The last gear of an RC car servo and the shaft that carries the steering arm. Heights in mm from its lower end.
- 0 to 3: a sensor coupling grips a blade 2 thick.
- 3.1 to 7.1: plain bush, bore 6, whose top also takes the downward thrust.
- 7.6 to 9.2: a wheel, 24.48 across, turns on an axis 16.45 away, which is also the pinion's.
- From 12.4: driven by a 13-tooth pinion, module 0.7, 20°, shift +0.3, teeth 6.5 long, centre distance 16.45. Ratio about 2.6.
- 18.9 to 22.4: another wheel, 23.52 across, turns on the pinion's axis.
- 19.0 upward: fixed stops at radius 7.6 end the travel at ±90°.
- 23.8 to 27.8: ball bearing, bore 8, fitted from above.
- 28.3 to 29.8: rubber ring, 1.2 cord, in an 8.8 bore.
- 30.6 upward: the arm, on an 18-tooth spline 7.9 across and 6.2 long, with an M3 screw.
- Knock 3.73 N m, with 149 N sideways at mid-spline. Outdoor use.
- 20,000 pieces a year.

A knock puts 3.73 / 0.0119 = 313 N on one tooth, so gear and shaft are one piece of 16MnCr5, turned, hobbed and case-hardened except at the spline and its thread.

The ratio gives 34 teeth, shifted -0.3 to match the pinion, and 6 mm wide: 313 / (6 × 0.7 × 0.3) = 248 MPa.

Above the teeth the shaft is 8.8 mm across. The neighbouring wheel leaves 16.45 - 11.76 = 4.69 mm of radius, so 0.29 mm stays free. Below the teeth it is 7.6 mm across and keeps 16.45 - 12.24 - 3.8 = 0.41 mm from the lower wheel.

The bearing has to pass the spline. Its teeth are cut short at 7.9 mm and slip through the 8 mm bore to a seat of 8.005.

The neck between them is 6.8 mm, under the spline's 7.0 mm root, so the hob has room to run out and the rubber ring gets a smooth track. A 25 mm hob needs √(25 × 0.5) = 3.5 mm to clear the bearing seat and has 2.7 mm, so its feed stops 1 mm short of the spline's lower end. The roots rise by 0.04 mm there, within their clearance of 0.1 mm.

A 4 mm hole through the wheel at radius 7.6 takes a pin for the stops, with 1.2 mm of steel left toward the tooth roots.

CAD program (build123d, mm):

```python
"""Output gear."""

import math
from typing import NamedTuple
from build123d import *

DRAFT = 0.5
BOSS_Z = 57.8
LEAD_IN = 0.3
DECK_Z = 33.3


class Teeth(NamedTuple):
    module: float
    count: int
    shift: float
    backlash: float

    @property
    def pitch_d(self):
        return self.module * self.count

    @property
    def tip_d(self):
        return self.module * (self.count + 2 + 2 * self.shift)

    @property
    def root_d(self):
        return self.module * (self.count - 2.5 + 2 * self.shift)


PRESSURE_ANGLE = 20
OUTPUT_WHEEL = Teeth(0.7, 34, -0.3, 0.03)
WHEEL_1_W = 1.6
WHEEL_2_W = 2.2
OUTPUT_W = 6
GEAR_1_Z = 34.8
GEAR_GAP = 0.5
GEAR_2_Z = GEAR_1_Z + WHEEL_1_W + GEAR_GAP
GEAR_3_Z = GEAR_2_Z + WHEEL_2_W + GEAR_GAP
SPLINE, SPLINE_D, SPLINE_Z, SPLINE_EDGE = Teeth(0.4, 18, 1, 0.03), 7.9, 64, 0.2  # 18-tooth large-scale servo spline, with stub teeth that pass the bearing
ARM_THREAD, ARM_PITCH, ARM_SINK = 3, 0.5, 3.6  # M3 for the arm's screw
ARM_THREAD_L, ARM_HOLE_L = 6, 8
BEARING_BORE = 8
BEARING_Z = 51
BEARING_FIT = 0.005
NECK_D, NECK_Z, SHOULDER_D = 6.8, 55.4, 8.8  # the ground neck is the seal's track and lets the hob run out
FOOT_Z, FOOT_D, COLLAR_D = 27.2, 5.97, 7.6  # lower journal
BUSH_FLANGE_T = 1
BLADE_D, BLADE_T, BLADE_L = 5.4, 2, 3  # turns the sensor coupling
STOP_R = 7.6
STOP_PIN_D = 4


def lean(height, angle=DRAFT):
    return height * math.tan(math.radians(angle))


def level(z):
    return Plane.XY.offset(z)


def turned(outline, at=(0, 0)):
    """A body of revolution about an upright axis, from its (radius, z) outline."""
    with BuildPart(mode=Mode.PRIVATE) as body:
        with BuildSketch(Plane.XZ.offset(-at[1])):
            with BuildLine():
                Polyline([(at[0] + r, z) for r, z in outline], close=True)
            make_face()
        revolve(axis=Axis((*at, 0), (0, 0, 1)))
    return body.part


def edged(outline):
    """Breaks those corners of a (radius, z) outline that carry a chamfer as a third figure."""
    points = []
    for k, (r, z, *size) in enumerate(outline):
        if not size:
            points.append((r, z))
            continue
        for nr, nz, *_ in (outline[k - 1], outline[(k + 1) % len(outline)]):
            share = size[0] / math.hypot(nr - r, nz - z)
            points.append((r + (nr - r) * share, z + (nz - z) * share))
    return points


def polar(r, angle):
    return r * math.cos(angle), r * math.sin(angle)


def half_tooth(teeth, r):
    """Half the angle that an involute tooth covers at radius r."""
    alpha = math.radians(PRESSURE_ANGLE)
    thickness = teeth.module * (math.pi / 2 + 2 * teeth.shift * math.tan(alpha)) - teeth.backlash
    beta = math.acos(min(1, teeth.pitch_d / 2 * math.cos(alpha) / r))
    return thickness / teeth.pitch_d + (math.tan(alpha) - alpha) - (math.tan(beta) - beta)


def tooth_gaps(teeth, tip_d=None, gap_on_x=False):
    """The gaps that the hob cuts; a tooth stands on +X unless a gap is to."""
    root, tip, half_pitch = teeth.root_d / 2, (tip_d or teeth.tip_d) / 2, math.pi / teeth.count
    start = max(root, teeth.pitch_d / 2 * math.cos(math.radians(PRESSURE_ANGLE)))
    flank = [polar(r, half_tooth(teeth, r) - half_pitch) for r in (start, (start + tip) / 2, tip + teeth.module / 20)]
    foot = polar(root, half_tooth(teeth, start) - half_pitch)
    with BuildSketch(mode=Mode.PRIVATE) as gap:
        with BuildLine():
            if start > root:
                Line(foot, flank[0])
            ThreePointArc(*flank)
            Line(flank[2], (tip + teeth.module, 0))
            mirror(about=Plane.XZ)
            Line(foot, (foot[0], -foot[1]))
        make_face()
    with BuildSketch(mode=Mode.PRIVATE) as gaps:
        with PolarLocations(0, teeth.count, 0 if gap_on_x else math.degrees(half_pitch)):
            add(gap.sketch)
    return gaps.sketch


OUTPUT_LEVELS = tuple(z - FOOT_Z for z in (DECK_Z + BUSH_FLANGE_T, GEAR_3_Z, BEARING_Z, NECK_Z, BOSS_Z, SPLINE_Z))

collar_z, wheel_z, seat_z, neck_z, spline_z, top = OUTPUT_LEVELS
foot, collar, tip, shoulder, seat, neck, spline = (d / 2 for d in (FOOT_D, COLLAR_D, OUTPUT_WHEEL.tip_d, SHOULDER_D, BEARING_BORE + BEARING_FIT, NECK_D, SPLINE_D))
thread, core = ARM_THREAD / 2, (ARM_THREAD - ARM_PITCH) / 2
with BuildPart() as gear:
    add(turned(edged([(0, 0), (BLADE_D / 2, 0, LEAD_IN), (BLADE_D / 2, BLADE_L), (foot, BLADE_L + LEAD_IN), (foot, collar_z), (collar, collar_z),
                      (collar, wheel_z, LEAD_IN), (tip, wheel_z), (tip, wheel_z + OUTPUT_W),
                      (shoulder, wheel_z + OUTPUT_W, LEAD_IN), (shoulder, seat_z), (seat, seat_z), (seat, neck_z, LEAD_IN), (neck, neck_z), (neck, spline_z),
                      (spline, spline_z), (spline, top, SPLINE_EDGE), (0, top)])))
    # spline and the tapped hole for the arm's screw
    with BuildSketch(level(spline_z)):
        add(tooth_gaps(SPLINE, SPLINE_D, gap_on_x=True))
    extrude(amount=top - spline_z, mode=Mode.SUBTRACT)
    add(turned([(0, top), (ARM_SINK / 2, top), (thread, top - ARM_SINK / 2 + thread), (thread, top - ARM_THREAD_L), (core, top - ARM_THREAD_L),
                (core, top - ARM_HOLE_L), (0, top - ARM_HOLE_L - lean(core, 20))]), mode=Mode.SUBTRACT)
    # teeth, hole for the stop pin and the two flats of the blade
    with BuildSketch(level(wheel_z)):
        add(tooth_gaps(OUTPUT_WHEEL))
        with Locations((-STOP_R, 0)):
            Circle(STOP_PIN_D / 2)
    extrude(amount=OUTPUT_W, mode=Mode.SUBTRACT)
    with BuildSketch():
        with GridLocations(0, BLADE_T + FOOT_D, 1, 2):
            Rectangle(FOOT_D, FOOT_D)
    extrude(amount=BLADE_L, mode=Mode.SUBTRACT)

result = gear.part
```
